A cover is wanted for the clamp screws on top of an air cylinder's end cap; it is pushed on by hand and prised off for service. Heights are from the bore's axis and lengths from the cap's end face. The cap is 31 mm long, and its top rises from 34.5 mm at the end face to 35 mm. An open pocket 30 mm wide has its floor at 24.35 mm, and the heads of two clamp screws, at 19 mm and 10.5 mm to either side of the middle, reach 30.7 mm. Each side wall has catches 0.7 mm deep, and 5.4 mm long at a depth of 0.5 mm, at 6 and 26 mm, from 26.6 to 28.4 mm high. The end face has a recess 1.7 mm deep, 30 mm wide down to 23 mm and 14 mm wide down to 14 mm. The barrel's top beyond the cap is at 26.5 mm. 10,000 a year, in dusty halls.

The cover carries no load but must snap many times, so it is moulded in PA6, with a roof of 1.5 mm and end walls of 1.3 to 1.8 mm. Its top follows the cap's slope and lies flush. A tongue fills the end face's recess with 0.1 mm of play at its edges, and the inner wall slopes out 2 mm over the barrel, 0.1 mm above it, to cover the joint.

Four legs, 1.1 mm thick at the foot, hang from the roof at the catches. Their barbs stand out 0.6 mm, so each leg bends 0.5 mm on its way in: over about 5.3 mm of length that is a strain of some 3 %, fair for PA6. The barbs' backs are ramps, so that the cover can be prised off.

The sides are open between the legs. The mould's halves meet there on edges that lean 3.5 degrees, and no slides are needed. A 4 mm hole lies over one clamp screw.

The model, in FreeCAD:

```python
"""Clamp cover."""

import math
import FreeCAD as App
import Part
from FreeCAD import Vector

SIDES = (-1, 1)
CAP_L = 31
CAP_TOP = 35
CAP_DRAFT = 1
POCKET_W = 30
SKIRT_Z = 23
TONGUE_W = 14
TONGUE_Z = 14
CATCH_X = (6, 26)
CLAMP_X = 19
CLAMP_PITCH = 21
FLANGE_T = 2
COVER_T, COVER_PLAY, COVER_HOLE_D, COVER_FLARE, LEG_L, LEG_T, BARB = 1.5, 0.1, 4, 2, 5, 1.1, 0.6
BARB_LOW, BARB_HIGH, BARB_BACK = 27.7, 28, 0.5  # the barb's back is a ramp, so that the cover can be prised off
SHUT_OFF = 3.5  # the edges of the openings between walls and legs lean, so that the mould's halves shut on a slope
BARREL_W = 53
TOP = BARREL_W / 2
STRIP_RECESS = 0.15
STRIP_Z = TOP - STRIP_RECESS
POCKET_Z = STRIP_Z - FLANGE_T
COVER_FOOT_Z = TOP + COVER_PLAY


def slope(degrees):
    return math.tan(math.radians(degrees))


def mirrored(half):
    """The corners of an outline that is symmetric about its upright axis, from those of its right half."""
    return [*half, *((-u, *rest) for u, *rest in reversed(half) if u)]


def xz(u, v):
    return Vector(u, 0, v)


def yz(u, v):
    return Vector(0, u, v)


def outline(corners, plane):
    """A face through corners (u, v) or (u, v, radius)."""
    points = [plane(*corner[:2]) for corner in corners]
    bends = []
    for i, (u, v, *radius) in enumerate(corners):
        p = points[i]
        if radius:
            r = radius[0]
            back = (points[i - 1] - p).normalize()
            ahead = (points[(i + 1) % len(points)] - p).normalize()
            angle = back.getAngle(ahead) / 2
            reach = r / math.tan(angle)
            middle = p + (back + ahead).normalize() * (r / math.sin(angle) - r)
            bends.append([p + back * reach, middle, p + ahead * reach])
        else:
            bends.append([p])
    edges = []
    for i, bend in enumerate(bends):
        edges.append(Part.makeLine(bends[i - 1][-1], bend[0]))
        if len(bend) == 3:
            edges.append(Part.Arc(*bend).toShape())
    return Part.Face(Part.Wire(edges))


def extrude_both(face, amount):
    """Extrude a face on the XZ plane by amount each way."""
    return face.translated(Vector(0, -amount, 0)).extrude(Vector(0, 2 * amount, 0))


def cover_top(x):
    """The cover lies flush with the cap's drafted top."""
    return CAP_TOP - (CAP_L - x) * slope(CAP_DRAFT)


def cover_hollow():
    """The corners of the cover's inside, from the foot of its sloped wall to the skirt."""
    inner_x, roof = CAP_L - 0.2, cover_top(0) - COVER_T
    return [(CAP_L + COVER_FLARE - COVER_T, COVER_FOOT_Z), (inner_x - COVER_T, cover_top(inner_x) - COVER_T, 0.5),
            (COVER_T + (roof - COVER_FOOT_Z) * slope(SHUT_OFF), roof, 0.5), (COVER_T, COVER_FOOT_Z)]


def leg_outline(x, low):
    """A snap leg as seen from the side, down to the height low; it narrows from the roof."""
    half = lambda z: LEG_L / 2 - (CAP_TOP - COVER_T - z) * slope(SHUT_OFF)
    return outline([(x + u, z) for u, z in mirrored([(half(low), low), (half(CAP_TOP), CAP_TOP)])], xz)


half, low, lean, inner_x, foot = POCKET_W / 2 - COVER_PLAY, TONGUE_Z + COVER_PLAY, 0.12, CAP_L - 0.2, CAP_L + COVER_FLARE
catch_top, leg_top = BARB_HIGH + BARB_BACK, CAP_TOP - COVER_T
edge = lambda z: half - lean * (z - COVER_FOOT_Z) / (CAP_TOP + 1 - COVER_FOOT_Z)
cover = extrude_both(outline([(lean, low), (0, COVER_FOOT_Z), (lean, cover_top(0), 1.2), (inner_x, cover_top(inner_x), 1.2), (foot, COVER_FOOT_Z),
                              *cover_hollow(), (COVER_T - lean, low)], xz), half)
tongue, shoulder = TONGUE_W / 2 - COVER_PLAY, SKIRT_Z + COVER_PLAY
front = outline(mirrored([(tongue - lean, low, 1), (tongue, shoulder, 0.5), (half - 0.05, shoulder, 0.5), (half, COVER_FOOT_Z), (half - lean, CAP_TOP + 1)]), yz)
cover = cover.common(front.extrude(Vector(foot, 0, 0)))

# snap legs
leg = [(half - LEG_T, POCKET_Z), (half, POCKET_Z), (half, COVER_FOOT_Z), (half + BARB, BARB_LOW), (half + BARB, BARB_HIGH),
       (edge(catch_top), catch_top), (edge(leg_top), leg_top), (edge(leg_top) - LEG_T - lean, leg_top)]
legs = []
for s in SIDES:
    rail = outline([(s * y, z) for y, z in leg], yz).extrude(Vector(CAP_L, 0, 0))
    legs += [rail.common(extrude_both(leg_outline(x, POCKET_Z), POCKET_W)) for x in CATCH_X]
cover = cover.multiFuse(legs).removeSplitter()

hole = Part.makeCylinder(COVER_HOLE_D / 2, 2 * COVER_T, Vector(CLAMP_X, -CLAMP_PITCH / 2, CAP_TOP), Vector(0, 0, -1))
result = cover.cut(hole)
Part.show(result)
```
